An air-cooled vacuum pump needs a front cover that carries its fan and leads the air over a hot finned scroll, then back along the pump's sides and the drive below.

- Datum: shaft axis, x = 0 at the cover's rear edge, forward positive; sides as seen from the front.
- Two posts, tapped M4 from the front, end at x = 60, 96 mm above and below the axis.
- The scroll's flange is 241 mm across, x = 6 to 18. Air passes round it. Four M6 socket screws hold it, 113 mm from the axis and 35° to each side of top and bottom; a 5 mm key must reach them with the cover on. The scroll is levered off at a slot on each side, level with the axis at x = 3 to 6.
- A 156 mm round carrier with a 0.62 kg fan reaches x = 116.5. Its four ears, 84 mm to each side and 35 mm up and down, face forward at x = 69 and take 3.5 mm tapping screws. Its own grille, with gaps of 5 mm, keeps fingers from the fan.
- Two 36 mm fittings enter from the left: one level at x = 43, 15 mm below the axis; one at x = 48, tilted up 25°, its line passing 22 mm above the axis.
- The fan's lead must be held inside.
- Indoors, 5–40 °C; 4,000 a year.

The cover is a duct as well as a guard, so its shape follows the air. Inside, it clears the 241 mm flange by 1 to 2 mm at the top but about 8 mm at the right, which sends air along the sides rather than over the top. A skirt at the lower corners opens to over 40 mm and leads the larger share down toward the drive.

It is injection moulded in PC-ABS. At 4,000 a year a mould pays for this curved shell, and a general wall of 3 mm cools evenly. The ribs outside do not: where they stand tall they are about 4.5 mm thick, against the usual 60% of the wall, so they cool last and may leave sinks on the inside. Sinks do not show there, so the ribs stay, but they set the cooling time in the mould: about (4.5 / 3)² = 2.25 times what the wall alone would need. A round snout surrounds the fan carrier, and its 153 mm mouth leaves the 150 mm fan open.

Two wells let a driver reach the post screws from the front, with 3 mm of plastic under each head. Four bosses inside take the carrier's screws, and a fifth takes a clip for the fan's lead.

Both side openings are formed by slides that move square to the shaft. The tilted fitting's opening is therefore drawn out along that direction, or the slide would lock in it. Seven ribs run over the outside, five of them across the mouth. They leave gaps of 14 mm and more, so the fan must never run without the carrier's grille behind them.

The model, in build123d:

```python
"""Cowl."""

from functools import cache
from math import cos, radians, sin, sqrt, tan
from build123d import *

SCREW_R = 113
DRAFT = 1.5
FIN_PITCH = 17.5
POST_TOP = 60
POST_Z = 96
PORT_BOSS = 18
EXHAUST = Plane((43, 0, -15), (1, 0, 0), (0, -1, 0))
BALLAST_TILT, BALLAST_OFF = 25, 22
BALLAST = Plane((48, 0, 0), (1, 0, 0), (0, -1, 0)).rotated((-BALLAST_TILT, 0, 0))
BALLAST.origin += BALLAST.y_dir * BALLAST_OFF
RIM = [(125.5, 0), (125.5, 0), (126, 0), (131.5, 0), (132.5, 0), (132.5, 0), (132.5, 0), (132.5, 0), (132, 0), (131, 12), (130, 33), (129, 43), (128.5, 31), (128, 17), (127.5, 9), (127.5, 8.5)]
RIM_ANGLES = [0, 14, 28, 42, 57, 73, 90, 105, 118, 127, 135, 141, 148, 158, 169, 180]
DOME = [(0, 46, 1), (45, 44, 0.62), (78, 41.5, 0.3), (81.5, 28.5, 0.16), (84, 0, 0)]
WALL, SNOUT_R, SNOUT_END, MOUTH_R, COWL_END, COWL_FLAT = 3, (85.5, 83), 120, 76.5, 130, 127.5
RIB_WAVE = [(3, 131.3), (28, 131.3), (54, 129), (80, 122), (101, 108), (119, 98), (127, 86)]  # the tips' radius
SHORT_RIB = [(76, 113), (92, 100), (100, 76), (104, 40), (105, 0)]
CORNER_R, RIB_ROOT_R, PAD_ROOT_R, SHUT_OFF = WALL / 2, 1, 0.8, 3  # inside corners; the lean of pins that shut on the core
COWL_PADS = [(BALLAST, 135, 26.5, 24.5, 23.5), (EXHAUST, COWL_FLAT + 0.8, 24, 28, 6)]  # port, top, half the width, reach, corner
FAN = 62
FAN_PLATE = 4
GRILLE = FAN + FAN_PLATE
GRILLE_T = 3
GRILLE_EAR = (84, 35)
CLIP_BOSS = (-85, -69)
CLIP_BOSS_X = 61


def polar(r, angle, centre=(0, 0)):
    return centre[0] + r * cos(radians(angle)), centre[1] + r * sin(radians(angle))


def slope(length, angle=DRAFT):
    return length * tan(radians(angle))


def across(x):
    """The plane square to the shaft at station x; on it, a point is (y, z)."""
    return Plane.YZ.offset(x)


SCROLL_SCREWS = [polar(SCREW_R, a) for a in (55, 125, 235, 305)]
COWL_SCREWS = [(0, POST_Z), (0, -POST_Z)]
GRILLE_SCREWS = [(i * GRILLE_EAR[0], k * GRILLE_EAR[1]) for i in (-1, 1) for k in (-1, 1)]


def turned(profile, axis=Axis.Z):
    """A solid of revolution: (r, z) points about Z, or (r, x) points about X."""
    with BuildPart() as part:
        with BuildSketch(Plane.XZ if axis == Axis.Z else Plane.YX):
            with BuildLine():
                Polyline(profile, close=True)
            make_face()
        revolve(axis=axis)
    return part.part


def peg(plane, at, r, length, angle=DRAFT):
    """A drafted boss or core pin that narrows from the plane along its normal."""
    return plane.location * Pos(*at) * turned([(0, 0), (r, 0), (r - slope(abs(length), angle), length), (0, length)])


def cowl_body(inset):
    """Dome, skirt and snout, as a solid; inset by the wall it is the room inside."""
    rim = [(90 - a, *row) for a, row in zip(RIM_ANGLES, RIM)]
    rim += [(180 - a, min(r, COWL_FLAT / cos(radians(a))) if -20 < a < 5 else r, skirt) for a, r, skirt in rim[-2:0:-1]]
    root, dome = SNOUT_R[0] - 4, Edge.make_bezier(*DOME)
    with BuildPart() as body:
        for k in range(9):
            (x, height, flare), way = dome @ (k / 8), dome % (k / 8)
            normal = Vector(-way.Y, way.X).normalized()
            points = [Vector(polar(root + (r - root) * height / DOME[0][1] + skirt * flare, a)) for a, r, skirt in rim]
            ways = [(points[(i + 1) % len(rim)] - points[i - 1]).normalized() for i in range(len(rim))]
            with BuildSketch(across(x - inset * normal.X - (inset > 0 and k == 0))):
                with BuildLine():
                    add(Edge.make_spline([p + Vector(w.Y, -w.X) * inset * normal.Y for p, w in zip(points, ways)], periodic=True, parameters=list(range(len(rim) + 1))))
                make_face()
        loft()
        r0, r1, end = SNOUT_R[0] - inset, SNOUT_R[1] - inset, SNOUT_END - inset
        with BuildSketch():
            Polygon((70, 0), (end, 0), (end, r1), (70, r0 + 1), align=None)
        revolve(axis=Axis.X)
        if not inset:
            fillet(body.edges(Select.NEW), 5)
        fillet(body.faces().sort_by(Axis.X)[-1].edges(), CORNER_R if inset else 3.5)
    return body.part


def cowl_pad(plane, top, half, reach, corner, inset):
    """The raised pad round a port; inset by the wall it is the room under it."""
    start = -plane.origin.X - (inset > 0)
    with BuildPart() as pad:
        with BuildSketch(plane.offset(85)) as plan:
            Polygon((start, inset - half), (reach - inset, inset - half + 1.2), (reach - inset, half - inset - 1.2), (start, half - inset), align=None)
            fillet(plan.vertices().sort_by(Axis.X)[-2:], corner - inset)
        extrude(amount=55)
        split(bisect_by=Plane(plane.from_local_coords((-plane.origin.X, 0, top - inset)), z_dir=plane.z_dir + Vector(slope(1, 1), 0, 0)), keep=Keep.BOTTOM)
        fillet(pad.faces().sort_by(Axis(plane.origin, plane.z_dir))[-1].edges().sort_by(Axis.X)[1:], CORNER_R if inset else 2)
    return pad.part


def cowl_rib(level):
    """A rib that rises from the flanks and, if it is one of the middle five, bridges the fan's mouth."""
    z = level * FIN_PITCH
    wave = [(x, sqrt(min(r, 126.5 - x / 40 if level in (0, -1) else r) ** 2 - z * z)) for x, r in RIB_WAVE]
    wave = [*wave, (COWL_END - 1.1, 62), (COWL_END - 0.7, 32), (COWL_END - 0.5, 0)] if abs(level) < 3 else wave[:3] + SHORT_RIB
    if level < 1:  # each rib runs out into the wall
        wave[:2] = [(x, y - 3) for x, y in wave[:2]]
    elif level == 1:
        wave[:3] = [(x, y - 2.8) for x, y in wave[:3]]
    with BuildPart() as rib:
        with BuildSketch(Plane.XY.offset(z)):
            with BuildLine():
                edge = Spline(*wave, *[(x, -y) for x, y in wave[-2::-1]])
                Line(edge @ 0, edge @ 1)
            make_face()
        extrude(amount=3, both=True)
        with BuildSketch(Plane.XZ):
            Polygon((0, z - 2.95), (135, z - 1.7), (135, z + 1.7), (0, z + 2.95), align=None)
        extrude(amount=140, both=True, mode=Mode.INTERSECT)
        fillet(rib.edges().sort_by(SortBy.LENGTH)[-2:], 1.4)
    return rib.part


@cache
def cowl_shapes():
    """The cowl's outside, the room inside, the holes cored from the front, and the two side openings."""
    front = Plane((COWL_END, 0, 0), (0, 1, 0), (-1, 0, 0))
    features = [*[(cowl_rib(level), RIB_ROOT_R) for level in range(-3, 4)], *[(cowl_pad(*pad, 0), PAD_ROOT_R) for pad in COWL_PADS]]
    with BuildPart() as outside:
        add(cowl_body(0))
        for feature, root in features:
            add(feature)
            fillet(outside.edges(Select.NEW).filter_by_position(Axis.X, 0.5, COWL_END).sort_by(Axis.Y), root)
        with BuildSketch(across(SNOUT_END - 1)):
            SlotOverall(62, 26.5)  # pad for the badge
        extrude(amount=COWL_END - SNOUT_END + 1, taper=1)
    with BuildPart() as room:
        add([cowl_body(WALL), *[cowl_pad(*pad, WALL) for pad in COWL_PADS]])
        add(peg(across(SNOUT_END - WALL - 1), (0, 0), MOUTH_R + 0.1, WALL + 1, 1))
        with BuildSketch(across(SNOUT_END - 1)):
            SlotOverall(57, 21.5)
        extrude(amount=COWL_END - SNOUT_END - 1.5, taper=1)
        fillet(room.faces().sort_by(Axis.X)[-1].edges(), CORNER_R)
        add([peg(across(90), p, 6.8, POST_TOP - 90, 1) for p in COWL_SCREWS], mode=Mode.SUBTRACT)
        fillet(room.edges(Select.NEW), CORNER_R)
        add([peg(across(90), p, 4.4, GRILLE + GRILLE_T - 90, 1) for p in GRILLE_SCREWS], mode=Mode.SUBTRACT)
        fillet(room.edges(Select.NEW), CORNER_R)
        add(peg(across(90), CLIP_BOSS, 4.4, CLIP_BOSS_X - 90, 1), mode=Mode.SUBTRACT)
        fillet(room.edges(Select.NEW), CORNER_R)
        add([*[peg(across(GRILLE + GRILLE_T - 1), p, 1.45, 12, 0.5) for p in GRILLE_SCREWS], peg(across(CLIP_BOSS_X - 1), CLIP_BOSS, 1.45, 15.5, 0.5)])
        with BuildSketch(Plane.XZ):  # a notch in the rim on each side
            with BuildLine():
                Polyline((0, 14), (-1, 14), (-1, -14), (0, -14), (3, -8))
                ThreePointArc((3, -8), (7.5, 0), (3, 8))
                Line((3, 8), (0, 14))
            make_face()
        extrude(amount=136, both=True)
    wells = [front.location * Pos(y, -z) * turned([(0, 40), (4.6, 40), (4.1, COWL_END - POST_TOP - WALL), (2.3, COWL_END - POST_TOP - WALL), (2.25, COWL_END - POST_TOP), (0, COWL_END - POST_TOP)]) for y, z in COWL_SCREWS]
    keyholes = [peg(across(90), p, 5.7, -42, SHUT_OFF) for p in SCROLL_SCREWS]
    with BuildSketch(BALLAST.offset(133)) as opening:
        Circle(PORT_BOSS + 1.4)
        RectangleRounded(12, 42, 1.5)
    with BuildPart() as ballast:
        extrude(Pos(0, 7, 0) * opening.sketch, 75, dir=(0, -1, 0))
    return outside.part, room.part, wells + keyholes, [peg(EXHAUST.offset(118), (0, 0), PORT_BOSS + 1.2, 70, -1), ballast.part]


outside, room, holes, ports = cowl_shapes()
with BuildPart() as cowl:
    add(outside)
    add(room, mode=Mode.SUBTRACT)
    add(holes + ports, mode=Mode.SUBTRACT)

result = cowl.part
```
